Background: the one rotating shaft of a 400 W servo motor, from the customer's pulley to the encoder magnet. Places are in mm behind the mounting face.

- Output: 14 h6 from -30, key 5 x 5 x 16 from -26.5 to -10.5, M5 thread in the end.
- Lip seal for a 15 h11 shaft, from -3 to 2.
- Bearing 6202 (bore 15) from 5.5 to 16.5, fitted from the front.
- Rotor core with end plates, bore 16, from 22.5 to 74.5, pressed on from the rear.
- Bearing 6001 (bore 12) from 89.3 to 97.3, fitted from the rear and backed by a DIN 471 circlip 12 x 1.
- Encoder magnet holder: seats at 100, with a pilot 5.97 x 2.3 and an M5 stud reaching 10.5 deep.
- Loads: 245 N across at -15, 75 N along either way, 3.8 N m, 6500 rpm.
- 100,000 a year.

The belt bends the shaft most at the middle of the front bearing: 245 N x 26 mm on a 15 section gives 19 MPa. C45 carries that easily and can be induction-hardened under the seal's lip. The shaft is turned from both ends, and its seats are ground. No wheel can grind into a sharp corner: it would leave its own radius there, and the 6001, whose corner may be as small as 0.3, could ride up on it. So each bearing seat has a relief at its shoulder, at 16.5 and 89.3, 2 wide, 0.2 deep and rounded 0.3. That leaves 9 of the front ring's 11 on its seat, and 6 of the rear ring's 8. The front relief's 14.6 section sees at most 21 MPa, and C45 bears even three times that, at the notch, for good.

Diameters fall from a 19 collar toward both ends, so every part slides on from its own side. The collar, from 16.5 to 22.5, stops the front bearing on one face and the rotor on the other. The seal track is 14.95: within 15 h11, yet the bearing passes over it without touching.

The core's seat measures 16.1 over its knurl and bites into the 16 bore. Bearing seats are 0.01 over their rings' bores. At 89.3 a shoulder from 15 down to 12 stops the rear bearing.

The keyway is 4.97 wide, so the key sits tight, 3 deep and open at the tip. A 6 mm bore, 3 deep, centres the magnet holder ahead of its thread.

The part in build123d (millimetres):

```python
"""Shaft, along z from its tip at z = 0, with the keyway toward +y.

The mounting face lies at z = 30; sizes that end in _X are places behind that face.
"""

from build123d import *

FLANGE_T = 8
SHAFT_D, SHAFT_OUT, TIP_CHAMFER, END_THREAD, END_THREAD_L = 14, 30, 0.7, 5, 10
KEY_W, KEY_L, KEY_X, KEYWAY_DEPTH = 5, 16, -26.5, 3  # from a seated key's top to the shaft's far side is 16
KEYWAY_W = KEY_W - 0.03  # P9: the key sits tight
LEAD = 0.4
SEAT_GRIP = 0.01  # k5 under a bearing's inner ring
SEAT_RELIEF = (2, 0.2, 0.3)  # width, depth and corner radius, where the grinding wheel runs out at a bearing's shoulder
PITCH = {2: 0.4, 2.5: 0.45, 3: 0.5, 4: 0.7, 5: 0.8}
SPIGOT_L = 4
HOUSING_L = 85.5
SEAL = (15, 25, 5)
TRACK_D = SEAL[0] - 0.05  # 15 h11 for a DIN 3760 seal; the front bearing passes over the lip's track without touching it
FRONT_BEARING, FRONT_BEARING_X = (15, 35, 11), 5.5  # 6202
REAR_BEARING = (12, 28, 8)  # 6001
WAVE_H = 2
CIRCLIP_GROOVE = (11.5, 1.1)
BRACKET_X = FLANGE_T + HOUSING_L
RING_PROUD = 0.2  # the outer ring stands out of its seat, so that the retainer clamps it
REAR_BEARING_X = BRACKET_X - SPIGOT_L - RING_PROUD
CIRCLIP_X = REAR_BEARING_X + REAR_BEARING[2]
STACK_X = 24.5
STACK_L = 48
CORE_BORE = 16
KNURL_GRIP = 0.1
PLATE_T = 2
TRACK_X, COLLAR_D, NECK_D, SHAFT_END_X = -3.4, 19, 15, 100
HOLDER_PILOT = 6
HOLDER_THREAD = 5
HOLDER_SEAT_L, HOLDER_THREAD_L = 3, 12  # in the shaft
BASE = (Align.CENTER, Align.CENTER, Align.MIN)


def shape(corners, plane=Plane.XY):
    """A sketch through corners (x, y), or (x, y, radius) where they are rounded."""
    with BuildSketch(plane) as sketch:
        with BuildLine():
            Polyline([c[:2] for c in corners], close=True)
        make_face()
        for radius in sorted({c[2] for c in corners if len(c) == 3}):
            spots = sketch.vertices()
            fillet([spots.sort_by_distance((*c[:2], 0))[0] for c in corners if c[2:] == (radius,)], radius)
    return sketch.sketch


def section(*corners):
    """Half the section of a round piece, as (radius, z)."""
    return shape(corners, Plane.XZ)


def drilled_depth(d, thread):
    return thread + 2 * PITCH[d]


def tapped(plane, spots, d, thread):
    """Blind tapped holes into a face."""
    with Locations(plane), Locations(*spots):
        Hole(d / 2, thread)
        Hole((d - PITCH[d]) / 2, drilled_depth(d, thread))


def shaft_steps():
    """Diameter, from and to along the shaft, from its tip: output, seal track, front seat, collar, core seat, neck, rear seat."""
    sizes = [SHAFT_D, TRACK_D, FRONT_BEARING[0] + SEAT_GRIP, COLLAR_D, CORE_BORE + KNURL_GRIP, NECK_D, REAR_BEARING[0] + SEAT_GRIP]
    places = [-SHAFT_OUT, TRACK_X, FRONT_BEARING_X - WAVE_H, FRONT_BEARING_X + FRONT_BEARING[2], STACK_X - PLATE_T, STACK_X + STACK_L + PLATE_T + 1, REAR_BEARING_X, SHAFT_END_X]
    return [(d, a + SHAFT_OUT, b + SHAFT_OUT) for d, a, b in zip(sizes, places, places[1:])]


def shaft_outline():
    """Each step has a lead-in on the side that its part comes from; a low step is all lead-in. Each bearing seat has a relief at its shoulder."""
    steps, (wide, deep, r) = shaft_steps(), SEAT_RELIEF
    seats = [bearing[0] + SEAT_GRIP for bearing in (FRONT_BEARING, REAR_BEARING)]
    corners = [(SHAFT_D / 2 - TIP_CHAMFER, 0), (SHAFT_D / 2, TIP_CHAMFER)]
    for (before, _, z), (after, _, _) in zip(steps, steps[1:]):
        low, high, way = min(before, after) / 2, max(before, after) / 2, 1 if after > before else -1
        shoulder = [(high - LEAD, z)] if high - low > 2 * LEAD else []
        relief = [(low, z - way * wide), (low - deep, z - way * (wide - LEAD)), (low - deep, z, r)]
        root = relief if min(before, after) in seats else [(low, z)]
        corners += [*root, *shoulder, (high, z + way * (LEAD if shoulder else 2 * LEAD))][::way]
    d, _, end = steps[-1]
    return corners + [(d / 2, end - LEAD), (d / 2 - LEAD, end)]


length, keyway_end = SHAFT_OUT + SHAFT_END_X, SHAFT_OUT + KEY_X + KEY_L
with BuildPart() as p:
    revolve(section((0, 0), *shaft_outline(), (0, length)), Axis.Z)
    tapped(Plane.XY.reverse(), [(0, 0)], END_THREAD, END_THREAD_L)
    Cone(END_THREAD / 2 + LEAD, END_THREAD / 2, LEAD, align=BASE, mode=Mode.SUBTRACT)
    # the circlip's groove, and the magnet holder's seat and thread
    floor, start, end = CIRCLIP_GROOVE[0] / 2, SHAFT_OUT + CIRCLIP_X, SHAFT_OUT + CIRCLIP_X + CIRCLIP_GROOVE[1]
    revolve(section((floor, start), (NECK_D / 2, start), (NECK_D / 2, end), (floor, end)), Axis.Z, mode=Mode.SUBTRACT)
    tapped(Plane.XY.offset(length), [(0, 0)], HOLDER_THREAD, HOLDER_THREAD_L)
    with Locations(Plane.XY.offset(length)):
        CounterSinkHole(HOLDER_PILOT / 2, HOLDER_PILOT / 2 + LEAD, HOLDER_SEAT_L, 90)
    with BuildSketch(Plane.XZ.offset(KEYWAY_DEPTH - SHAFT_D / 2)):
        with Locations((0, (keyway_end - KEY_W) / 2)):
            SlotOverall(keyway_end + KEY_W, KEYWAY_W, rotation=90)
    extrude(amount=-KEY_W, mode=Mode.SUBTRACT)

result = p.part
```
